- Sealed cover over a drone's flight control board, inside a nose that only sheds water.
- Datum: the cover's seat, board centre; y to the rear, z up.
- Board: 112 x 64 mm, top face at z = 6.4.
- Deck: 2 mm foam gasket squeezed to 1.2 mm by stops; two posts for 2.9 mm tapping screws at x ±69, y = 0.
- Three hot converter coils, 10 mm square, at x = -22, y = -14.5, -1 and 12.5, tops at z = 10. A 2 mm heat pad on them should be squeezed by a quarter.
- Cables leave to the rear through two seals for 20 mm holes, at x ±20, z = 13.
- On top: a 12 mm panel socket at (46, -8), and a stick-on air vent for an 8 mm hole at (46, 18), as the board holds a barometer.
- Beside the cover, two modules begin at x ±76. Above it, a radar's lead hangs down to z = 41, and the radar itself begins at z = 68.
- 20,000 a year.

The coils need a heat path and the board a dry box, so the cover is its own heat sink: A380, die-cast and powder coated.

It is a 124 x 76 mm box, 26 mm high, with 2 mm walls. That leaves 4 mm round the board at the seat. Two tabs, 2.5 mm thick, reach out to the screws. Soft foam lets just two screws close it.

Over the coils the roof dips into a well. Its underside is at z = 11.5, which leaves 1.5 mm for the 2 mm pad, the quarter asked for. Casting the well adds no operation, and no separate block with its own joints stands in the heat's way.

The roof carries that heat to nine ribs, 7 mm high, which give it to the air. The well cuts the one at x = -20 in two. They stop before the socket and vent, which need flat ground.

The holes in the roof lie in the mould's draw and are cast. The metal shrinks on to the mould's pins and would grip straight ones, so these and the screw holes have 3° of draft a side. Each keeps its size at the narrow end; the mouths are 0.21 mm wider in the roof and 0.26 mm wider in the tabs. The two cable ports face sideways, so they are drilled afterwards and the mould needs no slide.

CAD program (CadQuery, mm):

```python
"""Avionics cover. A well in its roof comes down on the converters' pad and squeezes it by a quarter."""

from math import radians, tan
import cadquery as cq

BEAM_W = 25
BAY_X = 180  # half the clear width of the drone's frame
FRONT_NODE = cq.Vector(BAY_X + BEAM_W, -414, 649)  # a point on the drone's frame; this and FLIGHT_AT are measured from the drone's origin, not from the cover's seat
CROSS_H = 42
BOARD_T = 1.6
CHASSIS_Z, CHASSIS_T = FRONT_NODE.z + CROSS_H / 2, 3
FLIGHT_AT = (0, -505, 679)
AVIONICS_SCREWS = [(-69, 0), (69, 0)]
AVIONICS_PORT_D, AVIONICS_PORT_Z = 20, 13
AVIONICS_HALF = (62, 38)
HOOD_SOCKET = (46, -8)
NOSE_GASKET_GAP = 1.2
AIR_VENT_AT = (46, 18)
AIR_VENT_HOLE = 8
COIL_X, COILS_Y, COIL_W, COIL_H, COIL_PAD = -22, (-14.5, -1, 12.5), 10, 3.6, 2  # the 12 V converters' coils give their heat to the cover through a pad
COIL_TOP = FLIGHT_AT[2] + BOARD_T + COIL_H


def slab(u0, u1, v0, v1, r=0):
    sketch = cq.Sketch().polygon([(u0, v0), (u1, v0), (u1, v1), (u0, v1), (u0, v0)])
    return sketch.vertices().fillet(r).reset() if r else sketch


def pad(sketch, start, end, draft=0):
    """Extrudes along Z, narrowing by the draft toward the end."""
    solid = cq.Workplane("XY").placeSketch(sketch).extrude(abs(end - start), taper=draft)
    if end < start:
        solid = solid.mirror("XY")
    return solid.translate((0, 0, start))


def core(at, along, d, depth, draft):
    """Flat-bottomed hole that a pin of the mould leaves. Its mouth is widened, so that the narrow end keeps the hole's size."""
    mouth = d / 2 + depth * tan(radians(draft))
    return cq.Workplane(obj=cq.Solid.makeCone(mouth, d / 2, depth, cq.Vector(*at), cq.Vector(*along)))


CHASSIS_TOP = CHASSIS_Z + CHASSIS_T
AVIONICS_Z, AVIONICS_H = CHASSIS_TOP + NOSE_GASKET_GAP, 26


def avionics_outline(grow):
    x, y = (half + grow for half in AVIONICS_HALF)
    return slab(-x, x, -y, y, 5 + grow)


def coil_land(grow=0):
    half = COIL_W / 2 + grow
    return slab(COIL_X - half, COIL_X + half, COILS_Y[0] - half, COILS_Y[-1] + half, 2.5 + grow)


land = COIL_TOP + 0.75 * COIL_PAD - AVIONICS_Z

part = pad(avionics_outline(0), 0, AVIONICS_H, 2)
part = part.union(pad(slab(-74, 74, -12, 12, 4), 0, 2.5, 2))
for x in range(-50, 31, 10):
    part = part.union(pad(slab(x - 1.1, x + 1.1, -32, 32), AVIONICS_H, AVIONICS_H + 7, 2))
part = part.cut(pad(avionics_outline(-2), 0, AVIONICS_H - 2, 2))
part = part.union(pad(coil_land(2), AVIONICS_H - 2, land, 3))
part = part.cut(pad(coil_land(0.5), AVIONICS_H + 7, land + 2.5, 3))

for x, y in AVIONICS_SCREWS:
    part = part.cut(core((x, y, 0), (0, 0, 1), 3.2, 2.5, 3))
part = part.cut(core((*HOOD_SOCKET, AVIONICS_H), (0, 0, -1), 12.2, 2, 3))
part = part.cut(core((*AIR_VENT_AT, AVIONICS_H), (0, 0, -1), AIR_VENT_HOLE, 2, 3))

ports = (
    cq.Workplane("XZ", origin=(0, 38, AVIONICS_PORT_Z))
    .pushPoints([(-20, 0), (20, 0)])
    .circle(AVIONICS_PORT_D / 2)
    .extrude(5)
)
result = part.cut(ports)
```
